In a drone's rotor head each blade's grip turns on a fixed spindle, and a thrust bearing stops it from flying off. This part holds that bearing on the spindle's end.

What it meets, measured outward from the spindle's end face:

- At 0: the end of the 30 mm spindle, with an M16 thread in its centre, and flush with it the outer washer of a roller thrust bearing, 52 mm outside. Its rollers run on a circle of about 41 mm.
- On the far side: the 24 mm head of an M16 × 35 screw, class 12.9.
- Around it: the grip's bore of 52.2 mm, which swings about the spindle while this part stands still.

The blade pulls steadily with 43 kN at full speed and lets go at every stop. The space is greased and sealed. A year's aircraft need 240.

43 kN arrives on a 41 mm circle and leaves under a 24 mm screw head, about 10 mm further in. The part is therefore a thick washer in bending, and thickness decides it. At 10 mm I get about 465 MPa at the bore's edge, taking it as a ring that is twisted by 43,000 × 10 / 2π N mm per radian.

That is too much for annealed steel, so it is 42CrMo4, turned and then toughened to 34 HRC, which yields around 900 MPa. The margin also covers the load's cycle at every start.

The diameter is 48 mm. It backs the bearing's washer out past the rollers' 41 mm circle and still leaves 2.1 mm to the moving grip. The 17 mm bore clears the M16 screw. The outer edges have 1 mm chamfers and the bore's 0.5 mm. The face toward the bearing is ground flat, so that all rollers share the load.

CAD program (OpenSCAD, mm):

```openscad
// Spindle cap.

$fn = 96;

clearance_16 = 17;  // clearance hole for a 16 mm spindle

spindle_cap_d = 48;
spindle_cap_t = 10;

// a lead-in on each edge that a mate slides over
outside_lead = 1;
bore_lead = 0.5;

// The solid between an outside and a bore, about z.
module turned(outside_d, bore_d, t) {
    outside_r = outside_d / 2;
    bore_r = bore_d / 2;

    rotate_extrude()
        polygon([
            [bore_r + bore_lead, 0],
            [outside_r - outside_lead, 0],
            [outside_r, outside_lead],
            [outside_r, t - outside_lead],
            [outside_r - outside_lead, t],
            [bore_r + bore_lead, t],
            [bore_r, t - bore_lead],
            [bore_r, bore_lead]
        ]);
}

turned(spindle_cap_d, clearance_16, spindle_cap_t);
```
